The upper half of a powered thigh: it turns with the hip drive and guides a bar that carries the knee. Datum: hip axis and the drive's output face.

- Drive: 16 mm pilot, six M4 threads on a 30 circle.
- Bar: 18 (fore and aft) x 20, its centre plane 17.1 from the face. It slides so that the knee lies 210 to 350 below the axis. Its upper end then stands between 45 above and 95 below the axis.
- At every 10 mm step a 4.1 hole in the bar's side lies 104 below the axis; the opposite side has a 4.2 slot.
- The knee's bracket begins 72 above the knee.
- Two 6 mm stop pins at 40 radius, 50 degrees behind and 90 ahead of straight down, must stop it at 20 and 60 degrees. Left and right are mirrored.
- A guard is screwed on 20.5 beside and 12 above the axis.
- Loads: 38 N m; 100 N sideways, 730 below the axis.
- 120 a year.

The side load governs: at the hub's edge it makes 70 N m. A flat 7 mm floor alone, 34 wide there, would see about 250 MPa and flex badly. So the link is a channel, 27.2 mm deep with 7.9 mm walls, and the stress is about 30 MPa. The walls run on round the hub and end 5 mm past the axis.

The pins fix the width: 2 x (40 sin 30 - 3) = 34 mm. The channel is 138 long, so it meets the knee's bracket at the shortest setting and still holds 43 mm of bar at the longest.

The bar's end slides across the hub, so the six M4 screws are sunk flush. M8 x 1 threads in both walls take an index plunger and, opposite, a keeper screw. One side stays open for milling and gets a screwed cover.

I mill it from 7075 and hard anodise it for the sliding bar. It is symmetrical and serves both legs.

The part in FreeCAD (millimetres):

```python
"""Hip link. The hip axis is the z axis; the drive's output face lies at z = -11, and the link's depth runs from there toward -z. The knee lies toward -y."""

import FreeCAD as App
import Part
from FreeCAD import Vector
from math import atan2, cos, radians, sin, sqrt

SIDES = (-1, 1)
PZ = Vector(0, 0, 1)
PITCH = {3: 0.5, 4: 0.7}  # ISO metric coarse
GUARD_SCREW = (20.5, 12)
LINK_L = 138
LINK_W = 34
LINK_HUB = 56
LINK_T = 7
LINK_CUP, LINK_WALLS_TO = 42, 5  # the channel's walls run on round the hub's screws, past the axis
HIP_LINK_SCREWS = [(x, y) for x in (-13, 13) for y in (-92, -131)]
BAR_W, THIGH_T = 18, 20  # the thigh is deep across the robot, against a child's legs that cross
LEG_PLAY = 0.2
INDEX_AT = 104
OUTPUT_Z = -11
OUTPUT_PCD = 30
OUTPUT_PILOT = 16


def polar(r, angle, z=0):
    return Vector(r * cos(radians(angle)), r * sin(radians(angle)), z)


def ring(pcd, count, z, start=0):
    return [polar(pcd / 2, start + 360 * k / count, z) for k in range(count)]


def plain(at, along, d, depth, **more):
    """A row of a hole table. More words: sink (the countersink's diameter)."""
    return dict(at=at, along=along, d=d, depth=depth, **more)


def tapped(at, along, m, thread, blind=False, pitch=None):
    pitch = pitch or PITCH[m]
    return dict(at=at, along=along, d=round(m - pitch + 0.01, 1), depth=thread + 1.6 * pitch * blind, tap=m, thread=thread, blind=blind)


def cut_holes(body, table):
    tools = []
    for row in table:
        for p in row["at"]:
            if row.get("blind") or "tap" not in row:
                tools.append(Part.makeCylinder(row["d"] / 2, row["depth"], p, row["along"]))
            if "tap" in row:
                tools.append(Part.makeCylinder(row["tap"] / 2, row["thread"], p, row["along"]))
            if "sink" in row:
                tools.append(Part.makeCone(row["sink"] / 2, row["d"] / 2, (row["sink"] - row["d"]) / 2, p, row["along"]))
    for tool in tools:
        body = body.cut(tool)
    return body


BAR_FACE = OUTPUT_Z - LINK_T - LEG_PLAY / 2  # the leg bars' outer face
THIGH_MID = BAR_FACE - THIGH_T / 2
HIP_LINK_IN = BAR_FACE - THIGH_T - LEG_PLAY / 2


def link_holes(inner, middle, screws):
    floor = OUTPUT_Z - LINK_T
    return [plain([Vector(0, 0, floor)], PZ, OUTPUT_PILOT, LINK_T),
            tapped([Vector(s * GUARD_SCREW[0], GUARD_SCREW[1], floor) for s in SIDES], PZ, 3, LINK_T),
            plain(ring(OUTPUT_PCD, 6, floor), PZ, 4.5, LINK_T, sink=9),
            tapped([Vector(x, y, inner) for x, y in screws], PZ, 4, 9, blind=True),
            *[tapped([Vector(s * LINK_W / 2, -INDEX_AT, middle)], Vector(-s, 0, 0), 8, (LINK_W - BAR_W - LEG_PLAY) / 2, pitch=1) for s in SIDES]]


HIP_LINK_HOLES = link_holes(HIP_LINK_IN, THIGH_MID, HIP_LINK_SCREWS)


def link_outline(hub, width, length, corner, z):
    """The hub's circle and the bar below it, with fillets where they meet."""
    r, w, neck = hub / 2, width / 2, 12
    cx = w + neck  # the neck fillet's centre
    cy = -sqrt((r + neck) ** 2 - cx ** 2)
    half = atan2(-cy, cx) / 2
    share = r / (r + neck)
    inset = corner * (1 - sqrt(0.5))

    def arc(*points):
        return Part.Arc(*[Vector(x, y, z) for x, y in points]).toShape()

    def line(*points):
        return Part.LineSegment(*[Vector(x, y, z) for x, y in points]).toShape()

    on_hub = (cx * share, cy * share)
    on_neck = (cx - neck * cos(half), cy + neck * sin(half))
    return Part.Face(Part.Wire([
        arc(on_hub, (0, r), (-on_hub[0], on_hub[1])),
        arc((-on_hub[0], on_hub[1]), (-on_neck[0], on_neck[1]), (-w, cy)),
        line((-w, cy), (-w, -length + corner)),
        arc((-w, -length + corner), (-w + inset, -length + inset), (-w + corner, -length)),
        line((-w + corner, -length), (w - corner, -length)),
        arc((w - corner, -length), (w - inset, -length + inset), (w, -length + corner)),
        line((w, -length + corner), (w, cy)),
        arc((w, cy), on_neck, on_hub),
    ]))


def link(inner, holes):
    """The upper half of a thigh or shank: a cupped hub on the drive's output, and a channel for the leg bar."""
    floor = OUTPUT_Z - LINK_T
    body = link_outline(LINK_HUB, LINK_W, LINK_L, 2, OUTPUT_Z).extrude(Vector(0, 0, inner - OUTPUT_Z))
    bottom = inner - 1
    depth = floor - bottom
    channel_w = BAR_W + LEG_PLAY
    cup = Part.makeCylinder(LINK_CUP / 2, depth, Vector(0, 0, bottom))
    channel = Part.makeBox(channel_w, 3 * LINK_L, depth, Vector(-channel_w / 2, -1.5 * LINK_L, bottom))
    opening = Part.makeBox(2 * LINK_HUB, LINK_HUB, depth, Vector(-LINK_HUB, LINK_WALLS_TO, bottom))
    for tool in (cup, channel, opening):
        body = body.cut(tool)
    return cut_holes(body.removeSplitter(), holes).removeSplitter()


result = link(HIP_LINK_IN, HIP_LINK_HOLES)
Part.show(result)
```
